- Carries the moving electrodes of a vacuum capacitor and separates the vacuum below it from the air above.
- Datum: its underside, z = 0. Fifteen thin cups with 10 mm holes stack against it, 2.25 mm thick in all, the largest 48.9 mm across.
- A bellows, 36 mm outside and 24 mm inside, is joined on top at z = 1, vacuum tight.
- A pull sleeve, 14 mm outside with a 9.5 mm bore 20.5 mm deep, seats at z = 4 and pulls upward with up to 100 N.
- A fixed pin, 5.98 mm across, reaches up to z = 17.5 from below. It runs in a bush, 7.96 mm across and 5 mm long, whose lower end is at z = -3. The cups must be true to the bush within 0.02 mm.
- 43 A at 13.56 MHz flows from bellows to cups.
- Furnace joints at 820 °C.
- 2,000 a year.

It carries current, seals a vacuum and is brazed on four sides, so OFHC copper is the choice. It is round throughout and is turned.

A disc 44 mm across and 1 mm thick takes the cups below and the bellows above. The cups centre on a 10 mm pilot, 3 mm long. The bush's 8 mm seat is bored into that pilot in the same chucking, so pilot and seat share one axis. The bush itself has 0.04 mm of play in the seat for the braze and could sit 0.02 mm off, which is all that is allowed. A jig must therefore hold its bore true to the cups in the furnace.

The pin needs room above the disc without opening a path to the air. A closed thimble covers it: a 6.5 mm bore whose full diameter reaches z = 19, 1.5 mm past the pin's end. About 1.5 mm of copper remains at the side and the tip.

The outside of the thimble, 9.46 mm across and 18.5 mm long, also holds the pull sleeve. Over that lap, 100 N is only 0.2 MPa, and the length keeps the sleeve straight. The sleeve seats on a 20 mm boss, 3 mm high.

CAD program (CadQuery, mm):

```python
"""Carrier."""

import math
import cadquery as cq

BRAZE_GAP = 0.04  # on the diameter of a spigot
EDGE = 0.3  # broken edges and lead-ins
POST_D = 10
CARRIER_D, CARRIER_T, PILOT_H, BOSS_D, BOSS_H = 44, 1, 3, 20, 3
PIN_BUSH_D, PIN_BUSH_L = 8, 5
THIMBLE_D, THIMBLE_H, THIMBLE_BORE, THIMBLE_DEPTH = 9.5, 18.5, 6.5, 22  # covers the pin and carries the sleeve


def point(d):
    """Length of a 118 degree drill point."""
    return d / 2 / math.tan(math.radians(59))


carrier = (
    cq.Workplane("XY")
    .circle(CARRIER_D / 2)
    .extrude(CARRIER_T)
    .faces(">Z").edges().chamfer(EDGE)
    .faces(">Z").workplane()
    .circle(BOSS_D / 2)
    .extrude(BOSS_H)
    .faces(">Z").edges().chamfer(EDGE)
    .faces(">Z").workplane()
    .circle((THIMBLE_D - BRAZE_GAP) / 2)
    .extrude(THIMBLE_H)
    .faces(">Z").edges().chamfer(EDGE)
    .faces("<Z").workplane()
    .circle(POST_D / 2)
    .extrude(PILOT_H)
    .faces("<Z").edges().chamfer(EDGE)
)

# A blind hole up from the pilot's end that ends in the drill's point, opened out for the bush
bore = (
    cq.Workplane("XZ", origin=(0, 0, -PILOT_H))
    .polyline([
        (0, 0),
        (PIN_BUSH_D / 2, 0),
        (PIN_BUSH_D / 2, PIN_BUSH_L),
        (THIMBLE_BORE / 2, PIN_BUSH_L),
        (THIMBLE_BORE / 2, THIMBLE_DEPTH),
        (0, THIMBLE_DEPTH + point(THIMBLE_BORE)),
    ])
    .close()
    .revolve(360, (0, 0, 0), (0, 1, 0))
)

result = carrier.cut(bore)
```
